The plastic covers on a robot's wrist joints are held by three screws, and water must not get in past them. Design what closes the holes.

The screws sit in wells about 5.5 mm wide, on a 50 mm circle. The wells open into a flat, round recess, 58.4 mm across at its floor and 1.8 mm deep. The screw heads stay at least 1 mm below that floor. A technician has to get it off without special tools and fit a new one each time the cover is opened. It is in plain sight, gets wiped and sprayed, and sees 0 to 40 °C. 3,000 a year go into new arms, plus spares.

One disc over all three wells is quicker to renew than three plugs. It is die cut from 0.5 mm polycarbonate sheet with adhesive on its back: stiff enough to span a 5.5 mm well, and thin enough to peel off.

At 58 mm across it has 0.2 mm of room all round in the recess. Outside each well 1 to 1.3 mm of glued edge remains, the narrowest part of the seal, so the disc fills the recess as far as it can. Its face lies 1.3 mm below the cover's surface, where a wiping hand doesn't catch the edge. It has no holes and no right way round.

CAD program (CadQuery, mm):

```python
"""Small cap disc."""

import cadquery as cq

DISC_D = 58
DISC_T = 0.5

result = cq.Workplane("XY").circle(DISC_D / 2).extrude(DISC_T)
```
